Please design the block that holds a pH electrode at the end of a lifting arm. It slides into a steel clip: two flanges 15.4 apart, 24 wide and 14 deep inside, with bends of 2 mm inside radius at the back and an M4 thumb screw coming down through the upper one, 7 from the clip's back face. Two M3 pan heads, 5.6 across and 2.4 high, stand on that face at ±6, half way up. The electrode, 12 × 120 with a 16 mm cap, hangs upright 32 from the face, its cap's underside 10.5 above the lower flange. Its cable stays attached when it is fitted. A 4 mm burette tip must enter the same cup, whose mouth is 28 across, centred on the electrode, 90 below the lower flange. Load 10 N; a shove can reach 100 N sideways. Acids and alkalis. 200 a year.

Polypropylene stands the chemicals and mills cleanly; 200 blocks don't pay for a mould. The block is 15 thick, 26 wide and 45.8 long.

The stem has a 12.2 hole, and a 16.5 seat 4.5 deep sets the cap's height each time. The stem goes in from above and the cable stays above the cap, so the cable doesn't need the 8 mm slot to the tip. The slot is too narrow to let the stem out, and can be left out.

The burette's hole is 13 from the electrode, which leaves some wall beside the seat. Straight down, its tip would strike the cup's rim, 14 from centre. Leaning 2° it moves in 3.4 over the 97 mm drop and enters. An M4 thread from the side clamps each.

The thumb screw lands in a dimple, and the block's flat end, 0.2 off the clip's back face, meets that face and stops the block turning within 2°. The pockets only make room for the two screw heads. That is enough for 10 N. At 100 N, 25 beyond the thumb screw, the end presses on the face's edge, 12 from the middle, with 100 × 25 / 12 = 208 N. Together with the shove itself the dimple's edge sees about 230 N on 6 mm², or 38 N/mm². Polypropylene yields at about 33, so the edge crushes, and a hard shove costs a holder. The dimple must be 3 deep instead of 1.5: 230 N on 12 mm² is 19 N/mm², which holds. The thumb screw then has to reach 3.4 below the upper flange.

The part in CadQuery (millimetres):

```python
"""Electrode holder. It points to -x: the clip's back face is at x = -92, and the top of its lower flange at z = 0."""

import math
import cadquery as cq

FRAME_T = 2
ARM_L = 75
DROP_T = 15
CLIP_GAP = 15.4
CLIP_SCREW_PITCH = 12
THUMB_R = 99
HOLDER_TIP_R, HOLDER_W, HOLDER_T, HOLDER_SLOT, DIMPLE_D, DIMPLE = 138, 26, 15, 8, 4.2, 1.5
ELECTRODE_R, ELECTRODE_HOLE, ELECTRODE_SEAT, ELECTRODE_SCREW_H = 124, 12.2, (16.5, 4.5), 6.5
PROBE_R, PROBE_HOLE, PROBE_SCREW_H, PROBE_LEAN = 111, 4.2, 8.5, 2  # a 4 mm probe or burette tip leans toward the electrode, and so enters the same cup
CLIP_R = ARM_L + DROP_T
HOLDER_ROOT_R, HOLDER_CHAMFER, HEAD_ROOM = CLIP_R + FRAME_T + 0.2, 1.5, (6.5, 2.6)

PROBE_WAY = (math.sin(math.radians(PROBE_LEAN)), 0, math.cos(math.radians(PROBE_LEAN)))
CLAMPS = [(ELECTRODE_R, ELECTRODE_SCREW_H), (PROBE_R, PROBE_SCREW_H)]  # radius, height of the screw

top = cq.Workplane("XY", origin=(0, 0, HOLDER_T))
side = cq.Workplane("XZ", origin=(0, -HOLDER_W / 2, 0))
root = cq.Workplane("YZ", origin=(-HOLDER_ROOT_R, 0, 0))

probe = (
    cq.Workplane(cq.Plane(origin=(-PROBE_R, 0, HOLDER_T / 2), xDir=(0, 1, 0), normal=PROBE_WAY))
    .circle(PROBE_HOLE / 2)
    .extrude(HOLDER_T, both=True)
)

holder = (
    cq.Workplane("XY", origin=(-HOLDER_TIP_R, 0, 0))
    .box(HOLDER_TIP_R - HOLDER_ROOT_R, HOLDER_W, HOLDER_T, centered=(False, True, False))
    .edges(">X and |Y")
    .chamfer(HOLDER_CHAMFER)
    .copyWorkplane(top)
    .pushPoints([(-ELECTRODE_R, 0)])
    .cboreHole(ELECTRODE_HOLE, *ELECTRODE_SEAT)
    .copyWorkplane(top)
    .moveTo(-ELECTRODE_R - HOLDER_W / 2, 0)
    .rect(HOLDER_W, HOLDER_SLOT)  # open to the tip, but narrower than the stem
    .cutBlind(-HOLDER_T)
    .cut(probe)
    .copyWorkplane(top)
    .pushPoints([(-THUMB_R, 0)])
    .hole(DIMPLE_D, DIMPLE)  # the thumb screw's tip sits here
    .copyWorkplane(side)
    .pushPoints([(-r, h) for r, h in CLAMPS])
    .hole(4, HOLDER_W / 2)  # M4
    .copyWorkplane(root)
    .pushPoints([(s * CLIP_SCREW_PITCH / 2, CLIP_GAP / 2) for s in (-1, 1)])
    .hole(*HEAD_ROOM)  # for the heads of the clip's screws
)

result = holder
```
